The barrel houses motor and driver of a robot's leg actuator, which pushes and pulls with up to 8 kN. Datum: tail pivot z = 0, rod toward +z.

1. Motor stator, glued: 60 mm diameter, z = 50.6 to 80.6; its windings reach 4.5 mm further at both ends and are slimmer.
2. Thrust bearing, 42 mm outside, z = 35.6 to 44.6. A 23 mm magnet holder turns behind it.
3. Driver board, 46 mm, lies with its thermal pad on z = 30.1, on three M2 screws on a 40 mm circle. It gives off 4 W; parts and solder joints need room under it.
4. Three 1.6 mm motor leads run to the board, 24 mm off the axis.
5. Tail cap: 54 mm bore over the barrel's end, seated at z = 32.6, six M3 screws on 60 mm.
6. Nose: screws in from z = 99, M62 × 1.
7. The leg leaves 70 mm of width. 200 a year.

Bearing, stator, cap and nose must share one axis, so I turn the barrel from 7075 with stepped bores. Aluminium also takes the board's heat and the motor's.

The outside is 66 mm, inside the 70 mm allowed. That leaves a 3 mm wall round the 60.05 mm stator bore and 2 mm at the thread. The thinnest ring, at the thread's relief, has about 383 mm², so 8 kN makes only 21 MPa.

A web with a 32 mm opening divides board from motor. From the front it holds the 42 mm bearing seat, with a shoulder that takes the push. From behind it is the board's bed, with a 35 mm recess for parts and a slot for solder joints. A 4.5 mm hole brings the leads through.

The tail end is a 53.85 mm spigot, so the cap slides straight on. Its six M3 threads are 9 mm deep; a full pull loads each with 1.3 kN, or 265 MPa in the screw. Black anodising finishes it.

The model, in OpenSCAD:

```openscad
// Thigh actuator barrel.

$fn = 96;
eps = 0.01;

PITCH = [[2, 0.4], [3, 0.5]];
LEAD_IN = 0.4;
BOND = 0.05;

// Motor, 60 long
motor_d = 60;
motor_coil = 4.5;
motor_rim = 1.8;
motor_way = 4.5;

BOARD_T = 1.6;
BOARD_ROOM = 6;
BOARD_RECESS_D = 35;
BOARD_RECESS = 2.2;
BOARD_PCD = 40;
THERMAL_PAD_T = 0.5;
SOLDER_ROOM = [21, 6];
CAP_THREAD = 6;  // the nose screws in with a fine thread of 1 mm pitch
CAP_RELIEF = 2.5;
CAP_WALL = 2;
CAP_SPIGOT = 3;
CAP_PLAY = 0.15;
BARREL_WALL = 6;
BOARD_TURN = 90;  // brings the board's supply holes under the glands

// Thigh actuator
d = 66;
outside = 42;  // of the bearing
width = 9;
cap_0 = 17;
cap_end = 5;
pilot = 54;
screw = 3;
cap_n = 6;
cap_angle = 0;
barrel_end = 99;
bore = 32;

thread = d - 2 * CAP_WALL;
board = cap_0 + cap_end + BOARD_ROOM + BOARD_T;
nut_0 = board + BARREL_WALL;
stack_0 = nut_0 + width + 1.5 + motor_coil;
cap_pcd = (pilot + d) / 2;
lead_way = (outside + pilot) / 4;

bed = board + THERMAL_PAD_T;
shoulder = board + CAP_SPIGOT;
relief = barrel_end - CAP_THREAD - CAP_RELIEF - 1;

function toward(from, to, run) = from + (to - from) * run / norm(to - from);

// Revolves a profile of [diameter, z] or [diameter, z, chamfer] about z.
module turned(profile) {
    n = len(profile);
    spots = [for (p = profile) [p[0] / 2, p[1]]];
    points = [for (k = [0 : n - 1])
        each len(profile[k]) == 3
            ? [for (other = [spots[(k + n - 1) % n], spots[(k + 1) % n]])
                toward(spots[k], other, profile[k][2])]
            : [spots[k]]];
    rotate_extrude($fn = 192) polygon(points);
}

module circle_of(pcd, count, start = 0) {
    for (k = [0 : count - 1])
        rotate([0, 0, start + 360 * k / count])
            translate([pcd / 2, 0, 0])
                children();
}

// Blind thread, its core hole three pitches deeper.
module tapped(size, depth) {
    pitch = lookup(size, PITCH);
    translate([0, 0, -eps]) {
        cylinder(d = size, h = depth + eps);
        cylinder(d = size - pitch, h = depth + 3 * pitch + eps);
    }
}

module oblong(length, breadth, radius) {
    offset(r = radius)
        square([length - 2 * radius, breadth - 2 * radius], center = true);
}

// Threads for the driver board, its recess, and room for the solder joints of its supply leads.
module board_seat(turn = 0) {
    circle_of(BOARD_PCD, 3, 30 + turn) tapped(2, 3.6);
    translate([0, 0, -eps])
        linear_extrude(BOARD_RECESS - THERMAL_PAD_T + eps) {
            circle(d = BOARD_RECESS_D, $fn = 192);
            rotate(turn) oblong(2 * SOLDER_ROOM[0], 2 * SOLDER_ROOM[1], 3.4);
        }
}

difference() {
    turned([
        [bore, bed],
        [pilot - CAP_PLAY, bed, 0.3],
        [pilot - CAP_PLAY, shoulder],
        [d, shoulder, 0.3],
        [d, barrel_end, LEAD_IN],
        [thread, barrel_end],
        [thread, relief],
        [thread + 0.2, relief],
        [thread + 0.2, relief - CAP_RELIEF],
        [motor_d + BOND, relief - CAP_RELIEF],
        [motor_d + BOND, stack_0],
        [motor_d - motor_rim - 0.6, stack_0],
        [motor_d - motor_rim - 0.6, nut_0 + width],
        [outside, nut_0 + width, LEAD_IN],
        [outside, nut_0],
        [bore, nut_0]
    ]);

    translate([0, 0, bed]) board_seat(BOARD_TURN);

    translate([0, 0, shoulder])
        circle_of(cap_pcd, cap_n, cap_angle) tapped(screw, 9);

    // Way for the motor leads
    rotate([0, 0, 90 + BOARD_TURN])
        translate([lead_way, 0, board])
            cylinder(d = motor_way, h = BARREL_WALL + width + eps);
}
```
